A rover's electronics sit on this floor, above the chassis. Datum: vehicle centre, y forward, mm.

- Chassis flanges below, x=±95–121, |y|<224; M5 at (±110,±40), (±110,±213).
- Cover walls at x=±172, tapering 0.48 per mm from y=153 forward and 0.55 per mm from y=-265 back; sponge needs 4 mm gap.
- Cover screws M5: x=±161, y=-230,-100,0,110.
- Posts M6: x=±143, y=-292,-185,35; 250 N each.
- Control panel's wiring behind y=-260, |x|<134.
- M4 pairs, centre±half-pitch in x: (±36,97)±30, (±108,97)±30, (-68,-143)±62.5, (55,-178)±40, (-56,-48)±40, (-56,20)±40, (-128,-62)±18, (37,192)±23.5, (-30,191)±33, (91,181)±20, (-101,188)±27, (127,-140)±18.
- Relay support M4: (0,-89), (0,-67).
- Circuit board M3: 96×52 about (52,17).
- Sockets M20×1.5: (±136,±17); gland M16×1.5: (-14,-221).
- Cables pass at (0,241), 50×22.
- 10 yearly.

Nearly everything here is a hole in a plane, so the deck is one flat plate of 6061, cut by laser, then drilled and tapped. Units screw straight into it and need no nuts underneath, where the chassis is in the way.

The thickness is 5 mm. The last posts stand 68 mm behind the flanges, so 250 N bends the plate with 17 N m. Over a 50 mm strip that is 6 × 17,000/(50 × 25) = 82 MPa, well within 6061-T6. It also gives M4 a full diameter of thread.

The outline is 336 mm wide and follows the cover 4 mm inside it, including the taper at the front. At the rear the middle stops at y = -260 to leave room for the panel's wiring, while two narrow horns reach back to -300 for the last posts.

The cable opening is a slot with round ends, so an edge strip can follow it.

CAD program (build123d, mm):

```python
"""Electronics deck."""

from build123d import *

CLEAR = {3: 3.4, 4: 4.5, 5: 5.5, 6: 6.6, 8: 9}  # clearance holes, ISO 273
CORNERS = {"rear right": (1, -1), "rear left": (-1, -1), "front right": (1, 1), "front left": (-1, 1)}
DECK_SCREWS = [(sx * 110, y) for sx in (-1, 1) for y in (-213, -40, 40, 213)]
DECK_T = 5
DECK_EDGE, DECK_R = [(134, -260), (134, -300), (148, -300), (168, -262), (168, 152), (116, 260)], 5
DECK_SLOT = (50, 22)
DECK_SLOT_Y = 241
HUB_SOCKET_AT = (136, 17)
HUB_STUD = (20, 8)
RESISTOR_GLAND = (-14, -221)
EAR = 10
UNITS = {
    "Servo drive": ((50, 80, 28), [(36, 97), (-36, 97), (108, 97), (-108, 97)]),
    "Base computer": ((115, 96, 40), [(-68, -143)]),
    "Router": ((70, 50, 26), [(55, -178)]),
    "Base converter": ((70, 56, 32), [(-56, -48)]),
    "Braking chopper": ((70, 44, 26), [(-56, 20)]),
    "Inertial unit": ((26, 26, 16), [(-128, -62)]),
    "Contactor": ((37, 69, 28), [(37, 192)]),
    "Bus block": ((56, 30, 28), [(-30, 191)]),
    "Main fuse": ((30, 58, 26), [(91, 181)]),
    "Fuse block": ((44, 28, 24), [(-101, 188)]),
    "Radio stop": ((26, 24, 20), [(127, -140)]),
}
RELAY_AT = (16, -78)
RELAY_FOOT_HOLES = [(-16, -11), (-16, 11)]
STOP_BOARD_AT = (52, 17)
STOP_BOARD_HOLES = (96, 52)
POST_X = 143
POST_YS = (-292, -185, 35)
POSTS = [(sx * POST_X, y) for sx in (-1, 1) for y in POST_YS]
COVER_SCREWS = [(sx * 161, y) for sx in (-1, 1) for y in (-230, -100, 0, 110)]  # from below, through the deck into a ledge


def outline(right_half, radius, plane=Plane.XY):
    """A symmetric outline with round corners, from the corners of its right half."""
    with BuildSketch(plane) as shape:
        Polygon(*right_half, *[(-x, y) for x, y in reversed(right_half)], align=None)
        fillet(shape.vertices(), radius)
    return shape.sketch


def ear_holes(size):
    return [(side * (size[0] + EAR) / 2, 0) for side in (-1, 1)]


UNIT_SCREWS = [(x + dx, y) for size, places in UNITS.values() for x, y in places for dx, _ in ear_holes(size)]
STOP_BOARD_SCREWS = [(STOP_BOARD_AT[0] + sx * STOP_BOARD_HOLES[0] / 2, STOP_BOARD_AT[1] + sy * STOP_BOARD_HOLES[1] / 2) for sx in (-1, 1) for sy in (-1, 1)]
RELAY_SCREWS = [(RELAY_AT[0] + x, RELAY_AT[1] + y) for x, y in RELAY_FOOT_HOLES]
HUB_SOCKETS = [(sx * HUB_SOCKET_AT[0], sy * HUB_SOCKET_AT[1]) for sx, sy in CORNERS.values()]
DECK_THREADS = {3: STOP_BOARD_SCREWS, 4: UNIT_SCREWS + RELAY_SCREWS, 16: [RESISTOR_GLAND], HUB_STUD[0]: HUB_SOCKETS}

with BuildPart() as deck:
    extrude(outline(DECK_EDGE, DECK_R), amount=DECK_T)
    with BuildSketch(), Locations((0, DECK_SLOT_Y)):
        SlotOverall(*DECK_SLOT)
    extrude(amount=DECK_T, mode=Mode.SUBTRACT)
    with Locations(*DECK_SCREWS, *COVER_SCREWS):
        Hole(CLEAR[5] / 2)
    with Locations(*POSTS):
        Hole(CLEAR[6] / 2)
    for size, places in DECK_THREADS.items():
        with Locations(*places):
            Hole(size / 2)

result = deck.part
```
